- Lines up the two halves of a drone's shell where they meet, and backs the sealant in the seam.
- Shells: ASA, 1.5 mm thick, meeting edge to edge in a level plane. Near the seam they are alike above and below. Both swell 0.5 mm outward at the seam, beyond the sizes below, and this fades to 0.2 mm at 7 mm from it.
- Stretch to cover: the valley between the rear arm stub and the tail, once on each side of the craft.
- Arm stub: a cone on a line 60° from the craft's cross axis, 27.4 mm in outside radius at 273 mm from the centre, widening 10° inward.
- Tail: 84 mm wide at 284 mm astern, widening 14° a side toward the front, with a smooth blend into the stub.
- A 50 mm arm socket starts 262 mm out along the stub.
- Light load: hand pressure while closing. Rain outside.
- 60 a year.

The strip is bonded to one shell and guides the other, so it is made of the same ASA and follows the inside of the skin at a gap of 0.12 mm for glue or sealant. Its faces run straight from the seam to each edge while the skin bows, so beside the stub the gap opens to about 0.3 mm in between. It reaches 7 mm into each half and is 2.2 mm thick.

Its section is the same above and below the seam. Turned over, the port strip becomes the starboard one, and a single shape serves both sides.

The curve is double and the number small, so it is printed, standing on its lower edge. Each layer then traces the hull's outline.

Along the arm it is cut off at 252 mm, which keeps it 10 mm clear of the socket. It ends at the same distance astern along the tail.

The model, in CadQuery:

```python
"""Tail lap strip.

The hull's functions use the craft's axes: port is +x, the tail +y, and the seam lies at z = 466.
The finished strip has the seam at z = 0 and is turned about the craft's centre, so that its middle points to -y.
"""

import math
import cadquery as cq


def sin(angle):
    return math.sin(math.radians(angle))


def cos(angle):
    return math.cos(math.radians(angle))


def tan(angle):
    return math.tan(math.radians(angle))


def polar(r, angle):
    return r * cos(angle), r * sin(angle)


BELLY_Z = 418
SEAM_Z = 466
DECK_Z = 528
SKIN = 1.5
SEAM_CREST = 0.5  # gives the halves draft at their seam
FULLNESS = 2.5  # of the plan outlines: 2 is an ellipse
WAIST, DECK, BELLY = (168, 214, 184), (136, 198, 160), (142, 194, 172)  # half width, reach ahead, reach astern
STUB_END, STUB_R, STUB_FLARE = 273, 27.4, 10
LAP, LAP_T, LAP_GAP = 7, 2.2, 0.12  # strips inside the seam reach this far into each half
LAP_SPANS = {"Nose lap strip": (-90, -60, 244), "Front lap strip": (-60, 0, 252),  # two bearings, and how far the strip reaches along them
             "Rear lap strip": (0, 60, 252), "Tail lap strip": (60, 90, 252)}
NOSE = (286, 24, 470, 12, 20)  # reach, half width, top, slope of the top, rake of the chin
TAIL = (284, 42, 497, 1, 12)
BLEND, EDGE_BLEND, DECK_BLEND = 44, 12, 7
RIBS = 90  # spaces between the port ribs of the upper shell


def merge(a, b, blend):
    """Distance to two bodies that are joined by a fillet."""
    return min(a, b) - max(blend - abs(a - b), 0) ** 3 / (6 * blend * blend)


def trim(a, b, blend):
    """Distance to what two bodies share, with the edge rounded."""
    return -merge(-a, -b, blend)


def oval(sizes, angle):
    """Radius of a plan outline."""
    half, ahead, astern = sizes
    return (abs(cos(angle) / half) ** FULLNESS + abs(sin(angle) / (astern if sin(angle) > 0 else ahead)) ** FULLNESS) ** (-1 / FULLNESS)


def beak(sizes, x, y, z):
    """Nose or tail: a wedge with a sloping top and a raked chin."""
    reach, half, top, slope, rake = sizes
    drop = math.hypot(z - SEAM_Z, 4) - 4
    side = (abs(x) - half - (reach - y) * tan(14) + drop * tan(9)) * cos(16)
    front = (y - reach + drop * tan(rake)) * cos(rake)
    return trim(trim(side, max(front, 120 - y), 2 * EDGE_BLEND), (z - top - (reach - y) * tan(slope)) * cos(slope), EDGE_BLEND)


def hull_form(r, angle, z):
    """How far a point lies outside the hull: a tumbled-home core, six flared stubs, nose and tail."""
    x, y, waist = r * cos(angle), r * sin(angle), oval(WAIST, angle)
    end, level, power = (DECK, DECK_Z, 2) if z > SEAM_Z else (BELLY, BELLY_Z, 2.5)
    core = (r - waist + (waist - oval(end, angle)) * ((z - SEAM_Z) / (level - SEAM_Z)) ** power) * cos(25)
    off = (angle + 30) % 60 - 30
    along, across = r * cos(off), r * sin(off)
    stub = math.hypot(across, z - SEAM_Z, max(along - STUB_END, 0)) - STUB_R - (STUB_END - along) * tan(STUB_FLARE)
    whole = merge(merge(core, stub, BLEND), beak(TAIL if y > 0 else NOSE, x, abs(y), z), BLEND / 2)
    whole -= SEAM_CREST * math.exp(-abs(z - SEAM_Z) / 8)
    return trim(trim(whole, z - DECK_Z, DECK_BLEND), BELLY_Z - z, EDGE_BLEND)


def skin_point(angle, z, wall=0):
    """Where a level ray from the craft's axis meets the skin, moved inward by the wall."""
    near, far = 0, 320
    for _ in range(18):
        run = (near + far) / 2
        near, far = (run, far) if hull_form(run, angle, z) < 0 else (near, run)
    point = cq.Vector(*polar(run, angle), z)
    if not wall:
        return point
    value = lambda p: hull_form(math.hypot(p.x, p.y), math.degrees(math.atan2(p.y, p.x)), p.z)
    steps = [cq.Vector(*d) for d in ((0.5, 0, 0), (0, 0.5, 0), (0, 0, 0.5))]
    normal = cq.Vector(*(value(point + d) - value(point - d) for d in steps)).normalized()
    return point - normal * wall


def spread(curve, start, end, count, fine):
    """Values from start to end that part a curve into equal lengths."""
    points = [curve(start + (end - start) * k / fine) for k in range(fine + 1)]
    run = [0]
    for a, b in zip(points, points[1:]):
        run.append(run[-1] + (b - a).Length)
    values = []
    for k in range(count + 1):
        s = run[-1] * k / count
        i = min(sum(length <= s for length in run), fine) - 1
        values.append(start + (end - start) * (i + (s - run[i]) / (run[i + 1] - run[i])) / fine)
    return values


def under_skin(angle, z, depth):
    """The point at that height which lies so deep under the hull's outside, as x and y."""
    aim = z
    for _ in range(4):
        point = skin_point(angle, aim, depth)
        aim += z - point.z
    return point.x, point.y


def lap_strip(start, end, reach):
    """Bonded into the lower hull, either way up."""
    port, turn = spread(lambda a: skin_point(a, SEAM_Z), -90, 90, RIBS, 12 * RIBS), -90 - (start + end) / 2
    angles = [a for a in port + [180 - a for a in port[-2::-1]] if start + 4.5 < a < end - 4.5]
    stations = list(range(len(angles)))
    sections = []
    for rise in (-LAP, 0, LAP):
        outer, inner = ([under_skin(a, SEAM_Z + abs(rise), SKIN + LAP_GAP + t) for a in angles] for t in (0, LAP_T))
        sections.append(
            cq.Workplane("XY", origin=(0, 0, rise))
            .spline(outer, parameters=stations)
            .lineTo(*inner[-1])
            .spline(inner[::-1], parameters=stations)
            .close()
            .val()
        )
    strip = cq.Workplane(obj=cq.Solid.makeLoft(sections, True))
    block = cq.Workplane("XY").box(50, 120, 4 * LAP, centered=(False, True, True)).translate((reach, 0, 0))
    for a in (start, end):
        strip = strip.cut(block.rotate((0, 0, 0), (0, 0, 1), a))
    return strip.rotate((0, 0, 0), (0, 0, 1), turn)


result = lap_strip(*LAP_SPANS["Tail lap strip"])
```
